- Holds an infrared switch under the left side tube of a walking frame, where it watches for the patient's shin.
- Datum: the tube's axis, with x to the rear, y inward and z up.
- The tube is 25.4 mm across with a 2 mm wall. It has a 5 mm hole in its underside at x = 0.
- The switch has an M18 x 1 barrel and two nuts, 24 mm across flats and 4 mm thick. Its axis passes through the point 30 mm below the datum.
- It looks forward, turned 45° inward and dipped 4°.
- The beam is used out to 350 mm, so the aim must hold within about 1° after the odd brush from a shoe.
- The switch weighs about 20 g.
- Quantity: one a year.

Aim matters more than strength here. A saddle pad, 38 x 19 mm, is hollowed to the tube and stops the holder from turning sideways. It could still roll round the tube or slide along it, so a 4.8 mm peg enters the 5 mm hole and stands 4 mm into the tube. Its 0.1 mm of play at a 12.7 mm radius allows about 0.5° of roll.

Cable ties hold the pad near its two ends, clear of the lug in the middle.

The lug is a 3 mm plate set square to the beam, so the 45° and the 4° are built in and nobody has to adjust them. The barrel passes through an 18.5 mm hole in a 25 mm round, clamped between its nuts. A neck 22 mm wide joins the lug to the pad, whose underside leaves the nuts' corners over 1 mm to turn.

A plate at a compound angle under a hollow pad suits sintered PA12, which needs neither supports nor a tool.

The part in CadQuery (millimetres):

```python
"""Left sensor holder. The origin lies on the side tube's axis, x points to the rear."""

import math
import cadquery as cq

TUBE_D = 25.4
TUBE_R = TUBE_D / 2
LEAD_IN = 0.5
SENSOR_DROP = 30
SENSOR_TURN = 45
SENSOR_DIP = 4  # the beam passes more than 50 below the tube across the frame's front, and its range is trimmed to 350
HOLDER_L = 38
HOLDER_W = 19
HOLDER_TOP = 9.5
HOLDER_LOW = 14.5
HOLDER_LUG_D, HOLDER_LUG_T, HOLDER_HOLE, HOLDER_NECK_L, HOLDER_NECK_W = 25, 3, 18.5, 18.5, 22
PEG_D = 4.8
PEG_L = 4
X, Y, Z = cq.Vector(1, 0, 0), cq.Vector(0, 1, 0), cq.Vector(0, 0, 1)
BASE = (True, True, False)


def sin(angle):
    return math.sin(math.radians(angle))


def cos(angle):
    return math.cos(math.radians(angle))


def swing(start, toward, angle):
    """The direction start, turned by angle toward a direction square to it."""
    return start * cos(angle) + toward * sin(angle)


def square_to(axis, way):
    return (way - axis * way.dot(axis)).normalized()


aim = swing(swing(-X, Y, SENSOR_TURN), -Z, SENSOR_DIP)

lug = (
    cq.Workplane(cq.Plane((0, 0, -SENSOR_DROP), square_to(aim, Z), aim))
    .circle(HOLDER_LUG_D / 2)
    .extrude(HOLDER_LUG_T / 2, both=True)
    .moveTo(0, 0)
    .rect(HOLDER_NECK_L, HOLDER_NECK_W, centered=(False, True))
    .extrude(HOLDER_LUG_T / 2, both=True)
    .moveTo(0, 0)
    .circle(HOLDER_HOLE / 2)
    .extrude(HOLDER_LUG_T / 2, both=True, combine="cut")
)

tube = cq.Workplane("YZ").circle(TUBE_R).extrude(HOLDER_L, both=True)

peg = (
    cq.Workplane("XY", origin=(0, 0, -HOLDER_LOW))
    .circle(PEG_D / 2)
    .extrude(HOLDER_LOW - TUBE_R + PEG_L)
    .faces(">Z")
    .edges()
    .chamfer(LEAD_IN)
)

holder = (
    cq.Workplane("XY", origin=(0, 0, -HOLDER_LOW))
    .box(HOLDER_L, HOLDER_W, HOLDER_LOW - HOLDER_TOP, centered=BASE)
    .union(lug)
    .cut(tube)
    .union(peg)
)

result = holder
```
